A small flat link turns a camera mount from side to side. At each end it swivels on an arm, and this part is the pivot.

Measure from the arm's face. The link is 2 mm thick, and its near side must run 1.75 mm off the face. Its hole is 4.5 mm, within 0.05 mm. An M3 screw with a 5.7 mm head goes through the pivot into the arm and is pulled tight; the link must still swing freely, about 40° each way.

The servo pulls and pushes with up to 80 N, and any slack shows in the picture. No one will oil it, and there is dust. The aircraft has one at each end of the link, so 1,000 a year.

A tight screw and a free link need a solid sleeve between them, slightly longer than the link is thick. I turn it from brass C360, which runs dry against laminate and cuts quickly from bar.

A collar of 7 mm diameter and 1.5 mm height stands on the arm's face. The journal above it is 2.5 mm long, so the link has 0.25 mm free on each side while the screw clamps the bush.

The journal's diameter is 4.42 mm. That leaves 0.08 mm of play in a 4.5 mm hole, and still about 0.03 mm in the smallest one. Less would jam some links, and more would show in the picture. Pressure is 80 N / (4.42 × 2 mm) = 9.0 MPa, low for brass.

The 3.1 mm bore fits the screw closely and leaves a wall of 0.66 mm.

CAD program (FreeCAD, mm):

```python
"""Link bush."""

import FreeCAD as App
import Part
from FreeCAD import Vector

M3 = 3
BOND = 0.05
BUSH_D, BUSH_JOURNAL, BUSH_COLLAR = 4.42, 2.5, (7, 1.5)


def half_section(*points):
    """Radius and height of each corner of a round piece."""
    corners = [Vector(r, 0, z) for r, z in points]
    return Part.Face(Part.makePolygon(corners + corners[:1]))


collar, top = BUSH_COLLAR[1], BUSH_COLLAR[1] + BUSH_JOURNAL
bush = half_section((M3 / 2 + BOND, 0), (BUSH_COLLAR[0] / 2, 0), (BUSH_COLLAR[0] / 2, collar), (BUSH_D / 2, collar),
                    (BUSH_D / 2, top), (M3 / 2 + BOND, top)).revolve(Vector(0, 0, 0), Vector(0, 0, 1), 360)

result = bush
Part.show(result)
```
